- Hand tool with which the owner frees a cleaning robot's brush roller from wound hair and combs out its bristles.
- The roller has a 20 mm core with six rows of blades and bristles, 60° apart, standing about 9 mm out from it.
- It is stored on the robot under the lid. Datum: middle of the storage recess's floor.
- Recess: 76 × 18 at its mouth, corner radius 4, 4.7 deep, with slightly leaning sides. The closed lid's underside lies about 7.3 above the floor.
- It must drop in and lift out by hand, and must not escape when the robot is turned over with its lid shut.
- Dry dust and hair; no sharp edge that could cut a child.
- One with every robot, 100,000 a year.

A flat ABS moulding does the job on the roller and needs no slide, since every cut goes straight through and its one rib points the way the mould opens.

At 74 × 16 mm it has 1 mm of room all round in the recess. It is 3 mm thick. If the robot is turned over, the rib on the tool's top meets the lid after less than 2 mm, and the comb's end can tip 4.3 mm before it does; the recess is 4.7 mm deep, so its edge still holds the tool and no clip is needed.

One end has four slots, 1.2 mm wide, 11 mm long and 2.6 mm apart, which make a comb for the bristles. On one long side a 4 mm slot runs in at 35° and leaves a hook that lifts hair off the core between two rows. Left plain, the hook would end in a sharp 35° point that could hurt a child, so the point is rounded to a radius of 1 mm, which sets it back by 2.3 mm. The slot goes about 7 mm deep, so nearly 9 mm of width remains behind it. There is an 8 mm hole at the other end.

A flat tool would be hard to lift out: its top lies 1.7 mm below the recess's mouth, and neither the 1 mm gap nor the 8 mm hole lets a fingertip in. So it has a rib to grip, 2.5 mm high, 1.8 mm thick and 12 mm long, across its top between hole and hook. The rib's top is 5.5 mm above the recess's floor, 0.8 mm above its mouth, and still clears the lid.

CAD program (CadQuery, mm):

```python
"""Cleaning tool."""

import cadquery as cq

DRAFT = 0.75
WALL = 3.0  # the tool's thickness
TOOL = (76, 18)

plate = cq.Sketch().rect(TOOL[0] - 2, TOOL[1] - 2).vertices().fillet(3.5)
tool = cq.Workplane("XY").placeSketch(plate).extrude(WALL, taper=1)

comb = (
    cq.Workplane("XY")
    .center(TOOL[0] / 2 - 4, 0)
    .rarray(1, 2.6, 1, 4)
    .rect(16, 1.2)
    .extrude(WALL)
)
hole = cq.Workplane("XY").center(-TOOL[0] / 2 + 9, 0).circle(4).extrude(WALL)
# hook that lifts hair off the roller
hook = cq.Workplane("XY").center(-6, TOOL[1] / 2).slot2D(26, 4, 35).extrude(WALL)
tool = tool.cut(comb).cut(hole).cut(hook)

# blunts the hook's point
tool = tool.edges(cq.selectors.NearestToPointSelector((-10.9, TOOL[1] / 2 - 1, WALL / 2))).fillet(1)

# rib by which the tool is lifted out
rib = cq.Workplane("XY", origin=(-21, 0, WALL)).rect(1.8, 12).extrude(2.5, taper=DRAFT)

result = tool.union(rib)
```
